At the top of a robot's mast, a short bar ties two posts together and carries a laser scanner on a round shelf.

Interfaces, in mm from the bar's middle:
- Posts: 40 square, with inner faces 160 apart. An M8 screw comes through each post on the bar's centreline and reaches 17 beyond the inner face.
- Shelf: 10 thick, with a flat foot 64 across, centred on top of the bar. It has two M6 threads on the bar's centreline, 22 to either side. The scanner covers the shelf, so the screws must come from below.
- Scanner: 0.83 kg. A hard stop pushes it forward with 6.5 N.
- The bar should be flush with the posts, front and back.
- Damp air, occasional spray.
- Annual quantity: 10.

The load is only some 10 N, so fit and fixing decide the design. A 160 mm length of 40 mm slotted profile in 6063-T6 is flush with the posts and has a 6.8 mm core, just right for an M8 thread. Both ends are tapped 20 mm deep, which takes the 17 mm of screw with some to spare.

For the shelf, two 6.6 mm holes pass through from top to bottom, 44 mm apart. From below they are opened to 11 mm down to the slot's floor, 12.2 mm deep, so the heads disappear into the bar. That leaves 27.8 mm under the head. An M6 x 35 screw then reaches 7.2 mm into the shelf and stays short of its top.

The cross holes are clear of the end threads. Sawing, drilling, counterboring and tapping are all it needs.

CAD program (FreeCAD, mm):

```python
"""Top bar. The origin is its middle; it lies along z, with its top toward +x."""

import FreeCAD as App
import Part
from FreeCAD import Vector

SIDE, LIP, DEEP, WIDE = 40, 4.5, 12.2, 20  # slot 8
SLOT = 8.2
PROFILE_CORE = 6.8
LOWER_POST_X = 140
UPPER_POST_X = LOWER_POST_X - SIDE
SHELF_SCREW_X = 22
CLEARANCE = {2: 2.4, 3: 3.4, 4: 4.5, 5: 5.5, 6: 6.6, 8: 9}
COUNTERBORE = {3: 6, 6: 11, 8: 14}
X = Vector(1, 0, 0)
Z = Vector(0, 0, 1)


def drilled(d, depth, place, direction):
    """A hole from place along direction. At a thread's size it is tapped through."""
    return Part.makeCylinder(d / 2, depth, place, direction)


def counterbored(d, depth, head, place, direction):
    return [
        drilled(CLEARANCE[d], depth, place, direction),
        drilled(COUNTERBORE[d], head, place, direction),
    ]


def disc(radius, x=0, y=0):
    return Part.Face(Part.Wire(Part.makeCircle(radius, Vector(x, y, 0))))


def profile_section():
    """A square T-slot profile with a core for M8."""
    half, lip, floor, wide = SIDE / 2, SIDE / 2 - LIP, SIDE / 2 - DEEP, WIDE / 2
    radius = SIDE / 10
    flank = [(half + 1, SLOT / 2), (lip, SLOT / 2), (lip, wide), (lip - 2.5, wide), (floor, wide - (lip - 2.5 - floor))]
    points = [Vector(x, y, 0) for x, y in flank + [(x, -y) for x, y in flank[::-1]]]
    slot = Part.Face(Part.makePolygon(points + points[:1]))

    flat = Part.makeLine(Vector(half, radius - half, 0), Vector(half, half - radius, 0))
    corner = Part.makeCircle(radius, Vector(half - radius, half - radius, 0), Z, 0, 90)
    outline = []
    cuts = [disc(PROFILE_CORE / 2)]
    for angle in (0, 90, 180, 270):
        outline += [edge.rotated(Vector(), Z, angle) for edge in (flat, corner)]
        cuts.append(slot.rotated(Vector(), Z, angle))
    for x in (5 - half, half - 5):
        for y in (5 - half, half - 5):
            cuts.append(disc(2.5, x, y))
    return Part.Face(Part.Wire(outline)).cut(cuts).Faces[0]


def profile_bar(start, end, screws):
    """A length of profile along z, with tapped ends. screws: (thread, z) pass through it along x, with their heads on the slot's floor at the -x side."""
    section = profile_section().translated(Vector(0, 0, start))
    bar = section.extrude(Vector(0, 0, end - start))
    holes = [
        drilled(8, 20, Vector(0, 0, end), -Z),
        drilled(8, 20, Vector(0, 0, start), Z),
    ]
    for thread, z in screws:
        holes += counterbored(thread, SIDE, DEEP, Vector(-SIDE / 2, 0, z), X)
    for hole in holes:
        bar = bar.cut(hole)
    return bar.removeSplitter()


half = UPPER_POST_X - SIDE / 2

result = profile_bar(-half, half, screws=[(6, side * SHELF_SCREW_X) for side in (-1, 1)])
Part.show(result)
```
